One nut fixes a centrifuge rotor on its shaft's cone, and must also push it off when the cone has stuck. It stays in the rotor when that is lifted away.

Heights from the top of a bronze thrust washer, 16 mm across, in the rotor:
- The shaft's M8 x 1.25 stud reaches 11.75 mm, with a 0.5 mm chamfer.
- The nut's chamber is 16.2 mm across. A screwed-on cover closes it from 12.75 to 15.25 mm, with a 13 mm hole.
- Above the cover there is 30 mm of free height.

Duty:
- Turned by a 6 mm hex key from above, at 5 N m, at times 10.
- Clamp force up to 5.8 kN; push-off force up to 3.7 kN.
- The rotor must rise at least 2 mm before the thread lets go.
- Detergent and ethanol. 500 a year.

A collar under the cover does both jobs: it presses on the washer to clamp, and on the cover to push off. At 4 mm thick it leaves 12.75 - 4 = 8.75 mm of travel, seven turns. The stud is then still 3 mm in the nut, of which its chamfer and the one at the nut's mouth take 0.5 each. So 3 - 0.5 - 0.5 = 2 mm of thread remain, 1.6 turns, and lift the rotor just the 2 mm it must rise. There the two chamfers clear each other and the thread lets go, with nothing left for tolerances: a collar 0.1 mm thin already misses the need. The collar must become 5 mm thick, upward. It then meets the cover with the stud 4 mm in the nut, and the rotor rises 4 - 0.5 - 0.5 = 3 mm.

The collar is 16 mm across and the stem 12.5, so it catches 1.5 mm of cover all round. At 3.7 kN the stem tears at the collar with only 3,700 / (π × 12.5 × 4) = 24 MPa.

17-4PH bar, sold aged to 33 HRC, takes the thread's wear and is turned as bought. The thread is 13.75 mm deep, 2 mm more than the stud needs. The socket is broached 6.1 mm across flats and 9 deep; a 6 mm pilot hole runs on into the tapped hole and takes the chips. The stem stands 20 mm above the cover.

The part in build123d (millimetres):

```python
"""Tie-down nut."""

from math import radians, tan
from build123d import *

BREAK = 0.5
PITCH = {2.5: 0.45, 4: 0.7, 8: 1.25}  # ISO 261 coarse threads
TAP_DRILL = {2.5: 2.05, 4: 3.3, 8: 6.8}
STEM_D, STEM_H = 12.5, 20
SOCKET_AF, SOCKET_DEEP, SOCKET_PILOT, SOCKET_MOUTH = 6.1, 9, 6, 9  # for a 6 mm key, ISO 2936
STUD, NUT_TURNS, JACK_TURNS = 8, 7, 2  # the collar meets the cover (FLANGE) with two turns still on the stud, less the chamfer at the nut's mouth
NUT_THREAD, NUT_DRILLED = (NUT_TURNS + JACK_TURNS + 2) * PITCH[STUD], 18
COLLAR_D = 16
COLLAR_T = 4
FLANGE_T = 2.5
NUT_LIFT = NUT_TURNS * PITCH[STUD]
NUT_SUNK = FLANGE_T + NUT_LIFT + COLLAR_T
NUT_L = NUT_SUNK + STEM_H


def rounded(corners):
    """A face with the corners (x, y) or (x, y, radius)."""
    with BuildSketch() as sketch:
        with BuildLine():
            Polyline([corner[:2] for corner in corners], close=True)
        make_face()
        for x, y, radius in (corner for corner in corners if len(corner) == 3):
            fillet(sketch.vertices().sort_by_distance((x, y, 0))[0], radius)
    face = sketch.face()
    return face if face.normal_at().Z > 0 else -face


def tapped_hole(size, thread, drilled):
    """The room of a blind tapped hole, from z = 0 down."""
    core = TAP_DRILL[size] / 2
    with BuildPart() as hole:
        with BuildSketch(Plane.XZ):
            add(rounded([(0, 0), (size / 2, 0), (size / 2, -thread), (core, -thread), (core, -drilled),
                         (0, -drilled - core * tan(radians(20)))]))
        revolve(axis=Axis.Z)
    return hole.part


def rims(part, diameter):
    """The circular edges of that diameter."""
    return part.edges().filter_by(GeomType.CIRCLE).filter_by(lambda edge: abs(2 * edge.radius - diameter) < 1e-3)


NUT_PROFILE = [(STEM_D / 2 - BREAK, NUT_L), (STEM_D / 2, NUT_L - BREAK), (STEM_D / 2, COLLAR_T),
               (COLLAR_D / 2, COLLAR_T), (COLLAR_D / 2, 0)]

with BuildPart() as nut:
    with BuildSketch(Plane.XZ):
        add(rounded([(0, NUT_L), *NUT_PROFILE, (0, 0)]))
    revolve(axis=Axis.Z)
    with Locations(Rot(X=180)):
        add(tapped_hole(STUD, NUT_THREAD, NUT_DRILLED), mode=Mode.SUBTRACT)
    chamfer(rims(nut, STUD).sort_by(Axis.Z)[0], BREAK)
    with Locations((0, 0, NUT_L)):
        CounterSinkHole(SOCKET_PILOT / 2, SOCKET_MOUTH / 2, counter_sink_angle=90)
    with BuildSketch(Plane.XY.offset(NUT_L)):
        RegularPolygon(SOCKET_AF / 2, 6, major_radius=False)
    extrude(amount=-SOCKET_DEEP, mode=Mode.SUBTRACT)

result = nut.part
```
